- This part seals the long seam inside a short inflated tube at the top of an arch.
- The tube is of PVC-coated fabric, 116 mm in diameter inside. Its seam is a butt joint along the shorter side, with no overlap of its own.
- Measured from the tube's middle, slanting end joints cross the seam at +112.1 and −111.3 mm.
- A cross tape later covers each end joint from inside, reaching 20 mm along the tube. It must lap this part to keep the corner tight.
- Pressure is 0.2 bar, which pulls the seam apart with 1.2 N per mm of length.
- Wet, salty and sunny outside; air inside.
- 120 a year.

A butt seam has no strength until something bridges it, so the tape carries the whole 1.2 N/mm. It is a strip of the same kind of coated fabric as a tube skin, so that hot air welds the two together.

The strip is 40 mm wide, 20 mm on each side of the seam. The weld then sees 1.2 / 20 = 0.06 MPa in shear, and there is room for a hand roller to wander.

It is 222 mm long and stops just short of each end joint, which keeps it out of the next seam. The cross tapes still lap it by about 13 mm at its edges and more in the middle. It is knife-cut as a plain rectangle and takes its curve from the tube.

The model, in FreeCAD:

```python
"""Top tape."""

import math
import FreeCAD as App
import Part
from FreeCAD import Vector

FABRIC = 2
LAP = 20  # of the tape on each side of the butt seam
TAPE_HEAD = 46
PONTOON_D = 250
LEG_D = 120
TOP_HALF = 157


def doubler(thick, arc, aft, fore, radius=PONTOON_D / 2):
    """A strip along y, curved about the y axis, with its middle at -z; radius is that of its inner face."""
    section = Part.Face(Part.makePolygon([
        Vector(0, aft, -radius - thick),
        Vector(0, fore, -radius - thick),
        Vector(0, fore, -radius),
        Vector(0, aft, -radius),
        Vector(0, aft, -radius - thick),
    ]))
    section.rotate(Vector(0, 0, 0), Vector(0, 1, 0), -arc / 2)
    return section.revolve(Vector(0, 0, 0), Vector(0, 1, 0), arc)


def long_tape(d, aft, fore):
    """Thickness, arc, ends and radius of the tape inside a tube's long seam"""
    radius = d / 2 - 2 * FABRIC
    return FABRIC, math.degrees(2 * LAP / (radius + FABRIC / 2)), aft, fore, radius


TOP_TAPE = long_tape(LEG_D, TAPE_HEAD - TOP_HALF, TOP_HALF - TAPE_HEAD)

result = doubler(*TOP_TAPE)
Part.show(result)
```
